A servo motor's front ball bearing must be held in its flange from the front. Heights are from the floor of the flange's round recess, positive toward the machine.

- Bearing 6204, 47 mm outside, in a 47.02 mm seat, where retaining compound keeps it from creep and end play. Its front face lies at −1 mm. Press only on the outer ring, outside 40 mm diameter.
- A circlip turns in front of the inner ring, 1.2 mm thick and reaching 14 mm radius.
- The shaft passes through, 20 mm in diameter, at up to 5000 rpm. There is no shaft seal, so keep the opening narrow.
- The recess is 67 mm across. Nothing may pass +6 mm, where the mating machine begins.
- The flange has three M3 threads, 7 mm deep, 120° apart on a 57 mm circle.
- Shaft thrust toward the machine: 147 N.
- Dry interior, some dust. 20,000 a year.

The load is small, 49 N a screw, so the shape follows the space. At 20,000 a year a die casting in A380 gives the stepped plate directly, and only the back, bore and screw holes are machined.

The plate is 66 mm across, which leaves 0.5 mm all round in the recess, and 2 mm thick under the screw heads. A 1 mm nose, 46.9 mm in diameter, enters the bearing seat and meets the outer ring. It is hollow inside 41 mm, so it stays off the inner ring. The hollow is 2.9 mm deep and clears the 1.2 mm circlip.

In front, a 51 mm dome rises to 4 mm and stiffens the ring behind the nose. It is cut away round the three screw heads. The 20.5 mm hole leaves about 0.25 mm round the shaft: no seal, but a narrow way for dirt.

The part in FreeCAD (millimetres):

```python
"""Bearing retainer."""

import math
import FreeCAD as App
import Part
from FreeCAD import Vector

STOCK = 0.5  # left on die castings for machining
CLEAR = {2: 2.4, 2.5: 2.9, 3: 3.4, 4: 4.5}  # ISO 273 clearance holes
RECESS_Z = 3
RETAINER_CIRCLE = 57
FRONT_BEARING, FRONT_BEARING_Z = (20, 47, 14, 28.6), 4  # 6204
FRONT_SHOULDER_D = 41
RETAINER_D, RETAINER_T, DOME_D, DOME_H, SHAFT_HOLE, NOSE_PLAY = 66, 2, 51, 4, 20.5, 0.1


def polar(radius, angle):
    return radius * math.cos(math.radians(angle)), radius * math.sin(math.radians(angle))


RETAINER_HOLES = [polar(RETAINER_CIRCLE / 2, 90 + 120 * k) for k in range(3)]


def section(*corners):
    """The half section of a round piece, as (radius, z) or (radius, z, corner radius)."""
    points = [Vector(c[0], 0, c[1]) for c in corners]
    bends = []
    for i, corner in enumerate(corners):
        p = points[i]
        if len(corner) == 3:
            radius = corner[2]
            back = (points[i - 1] - p).normalize()
            ahead = (points[(i + 1) % len(points)] - p).normalize()
            half = back.getAngle(ahead) / 2
            start = p + back * (radius / math.tan(half))
            end = p + ahead * (radius / math.tan(half))
            middle = p + (back + ahead).normalize() * (radius / math.sin(half) - radius)
            bends.append((start, middle, end))
        else:
            bends.append((p,))
    edges = []
    for i, bend in enumerate(bends):
        edges.append(Part.LineSegment(bends[i - 1][-1], bend[0]).toShape())
        if len(bend) == 3:
            edges.append(Part.Arc(*bend).toShape())
    return Part.Face(Part.Wire(edges))


def revolve(face):
    return face.revolve(Vector(0, 0, 0), Vector(0, 0, 1), 360)


def retainer_casting():
    """z = 0 lies on the floor of the flange's recess, and z points into the motor, so the brief's heights change sign here.

    Names in _Z are depths behind the flange's mounting face.
    """
    rim, dome, nose = RETAINER_D / 2, DOME_D / 2, FRONT_BEARING_Z - RECESS_Z + STOCK
    hole, relief, seat = SHAFT_HOLE / 2 - STOCK, FRONT_SHOULDER_D / 2, FRONT_BEARING[1] / 2 + STOCK
    body = revolve(section((hole, 0.3 - DOME_H), (relief - 0.6, 0.3 - DOME_H), (relief, -DOME_H), (dome, -DOME_H, 0.8), (dome + 0.4, -RETAINER_T, 0.8),
                           (rim - 0.1, -RETAINER_T), (rim, STOCK), (seat, STOCK), (seat - 0.1, nose), (relief, nose),
                           (relief - 0.4, RETAINER_T + 0.1 - DOME_H, 1), (hole + 0.1, RETAINER_T + 0.1 - DOME_H)))
    depth = DOME_H - RETAINER_T
    top_radius = 7.4 / 2 - depth * math.tan(math.radians(5))
    pockets = [Part.makeCone(7.4 / 2, top_radius, depth, Vector(x, y, -DOME_H)) for x, y in RETAINER_HOLES]
    return body.cut(pockets).removeSplitter()


nose, seat = FRONT_BEARING_Z - RECESS_Z, (FRONT_BEARING[1] - NOSE_PLAY) / 2
machining = revolve(section((40, 0), (seat, 0), (seat, nose - 0.3), (seat - 0.3, nose), (SHAFT_HOLE / 2, nose), (SHAFT_HOLE / 2, -5), (0, -5), (0, 3), (40, 3)))
holes = [Part.makeCylinder(CLEAR[3] / 2, 2 * DOME_H, Vector(x, y, -DOME_H)) for x, y in RETAINER_HOLES]

result = retainer_casting().cut(machining).cut(holes).removeSplitter()
Part.show(result)
```
